Second to last in an RC servo's gear train, this wheel is driven by a hardened 12-tooth pinion of module 0.5, 20 degrees and profile shift +0.4, 14 mm away. At stall that pinion pushes with 243 N. The reduction is 3.667:1, and the wheel passes its torque, up to 2.4 N m after losses, to a steel pinion through a round collar 7.04 mm in diameter at most and 4 mm long. Space is tight toward the output: its sleeve, 11 mm in diameter, turns 17.15 mm from the wheel's axis. Measured from the output gear's top face, a bearing begins at 4.9 mm, and the wheel has to run between the two. The axles stand in plastic mouldings, and the driving pinion's teeth are already thinned by 0.04 mm for backlash. Plan for 20,000 a year, running in grease.

Material comes first here. With 243 N on a 4 mm face the contact pressure is about 1,700 MPa. Bronze, though softer and more yielding, would still see about 1,400 MPa and flow. So the wheel is 16MnCr5, hobbed, case-hardened and ground in the bore.

The ratio gives 44 teeth. With a profile shift of -0.4 the tip diameter is 22.6 mm, which passes the output's sleeve with 17.15 - 5.5 - 11.3 = 0.35 mm to spare. A width of 4 mm leaves 0.9 mm in all between output gear and bearing.

The teeth are not ground after hardening, so they are thinned by 0.03 mm to run free on moulded centres. The bore is 7 mm and presses on the collar with up to 0.04 mm of interference. Its mouths have a 0.15 mm lead-in.

CAD program (CadQuery, mm):

```python
"""Gear 3 wheel. z = 0 is its underside, which runs 0.4 mm above the output gear's top face."""

import math
import cadquery as cq

PRESSURE_ANGLE, SHIFT = 20, 0.4
MODULE = {1: 0.3, 2: 0.4, 3: 0.5, 4: 0.7}  # by stage, from the motor on
WHEEL_SHIFT = {1: -0.5, 2: -0.5, 3: -SHIFT, 4: -SHIFT}  # the two fast wheels are cut deeper, to run free on moulded centres
WHEEL_THINNING = {1: 0.08, 2: 0, 3: 0.03, 4: 0.03}  # the two hardened wheels are not ground on their teeth, and run on moulded centres too
WHEEL_TEETH = {1: 78, 2: 54, 3: 44, 4: 36}
WHEEL_W = {1: 2, 2: 3.4, 3: 4, 4: 6}
COLLAR_BORE = {1: 5.5, 2: 4.5, 3: 7}
EDGE = 0.15  # broken edges of small turned pieces


def polar(radius, degrees):
    return radius * math.cos(math.radians(degrees)), radius * math.sin(math.radians(degrees))


def turned(profile):
    """A round piece from the (radius, z) points of its half section, revolved about Z."""
    return cq.Workplane("XZ").polyline(profile).close().revolve()


def tip_diameter(module, teeth, shift):
    return module * (teeth + 2 + 2 * shift)


def gear_outline(stage, teeth, shift, thinning):
    """Involute teeth with round roots; the first tooth points along +X."""
    module, alpha = MODULE[stage], math.radians(PRESSURE_ANGLE)
    pitch, tip = module * teeth / 2, tip_diameter(module, teeth, shift) / 2
    base, root = pitch * math.cos(alpha), tip - 2.25 * module
    foot = root + 0.25 * module
    thickness = module * (math.pi / 2 + 2 * shift * math.tan(alpha)) - thinning

    def half_angle(radius):
        roll = math.acos(min(base / radius, 1))
        return math.degrees(thickness / (2 * pitch) + math.tan(alpha) - alpha - math.tan(roll) + roll)

    radii = [foot + (tip - foot) * k / 5 for k in range(6)]
    step = 360 / teeth
    outline = cq.Workplane("XY").moveTo(*polar(foot, -half_angle(foot)))
    for k in range(teeth):
        middle = k * step
        rising = [polar(r, middle - half_angle(r)) for r in radii]
        falling = [polar(r, middle + half_angle(r)) for r in reversed(radii)]
        outline = (
            outline.spline(rising[1:], includeCurrent=True)
            .threePointArc(polar(tip, middle), falling[0])
            .spline(falling[1:], includeCurrent=True)
            .threePointArc(polar(root, middle + step / 2), polar(foot, middle + step - half_angle(foot)))
        )
    return outline.close()


def wheel_outline(stage):
    return gear_outline(stage, WHEEL_TEETH[stage], WHEEL_SHIFT[stage], WHEEL_THINNING[stage])


def bore_profile(diameter, bottom, top, lead=EDGE):
    """A through bore with a lead-in at both mouths."""
    r = diameter / 2
    return [(0, bottom), (r + lead, bottom), (r, bottom + lead), (r, top - lead), (r + lead, top), (0, top)]


gear = 3

wheel = (
    wheel_outline(gear)
    .extrude(WHEEL_W[gear])
    .cut(turned(bore_profile(COLLAR_BORE[gear], 0, WHEEL_W[gear])))
)

result = wheel
```
